Front apron for a benchtop pipetting machine. It closes the front below the labware deck, which slides sideways just behind it. Distances are forward from the deck's front edge, and heights are above the base plate.

- The base plate's front edge is 21 mm forward. The apron stands on this plate.
- A sheet cover behind the apron ends 1.7 mm forward of the deck's edge and is 55.5 mm high.
- The deck's underside runs at 60 mm, its labware floor at 80 mm and its rim at 84 mm. It travels 276 mm each way.
- No gap beside the moving deck may admit a finger.
- Drips on top must run to the front, not toward the deck.
- The housing behind is 196 mm wide, and the apron should match it.
- No working load, only knocks and wiping with 70% ethanol.
- 300 pieces a year.

The section is the same along the whole width, so I saw the apron from extruded 6063 bar of that section. A year's need is about 300 x 0.2 = 60 m. Milling then adds the rounded front corners and the threads.

It is 18 mm thick. That puts its back 2 mm from the deck, too narrow for a finger, and 0.3 mm from the sheet cover. Its front stays 1 mm inside the base plate's edge.

The back is 82 mm high, which covers the deck's side to 2 mm above the labware floor and stays 2 mm below the rim. In front of a 2 mm flat the top falls 7 mm toward the front, so drips run away from the gap.

The bar is solid and weighs about 0.75 kg. Two M5 screws from under the base, 140 mm apart, thread straight into it, and nothing shows in front.

CAD program (CadQuery, mm):

```python
"""Apron. y = 0 is the middle of its thickness, 11 mm forward of the deck's front edge, and -y is forward; z = 0 is the base plate's top."""

import cadquery as cq

PITCH = {3: 0.5, 4: 0.7, 5: 0.8, 6: 1}
BODY_W = 196
APRON_T, APRON_H, APRON_SLOPE, APRON_R = 18, 82, 7, 5
APRON_SCREWS = [(-70, 0), (70, 0)]


def tap(body, face, points, m, depth):
    return (
        body.faces(face)
        .workplane(origin=(0, 0, 0))
        .pushPoints(points)
        .cboreHole(m - PITCH[m], m, depth, depth + 3 * PITCH[m])
    )


APRON_SECTION = [(-APRON_T / 2, 0), (APRON_T / 2, 0), (APRON_T / 2, APRON_H), (APRON_T / 2 - 2, APRON_H), (-APRON_T / 2, APRON_H - APRON_SLOPE)]

apron = (
    cq.Workplane("YZ")
    .polyline(APRON_SECTION)
    .close()
    .extrude(BODY_W / 2, both=True)
    .edges("|Z and <Y")
    .fillet(APRON_R)
)
apron = tap(apron, "<Z", APRON_SCREWS, 5, 11)

result = apron
```
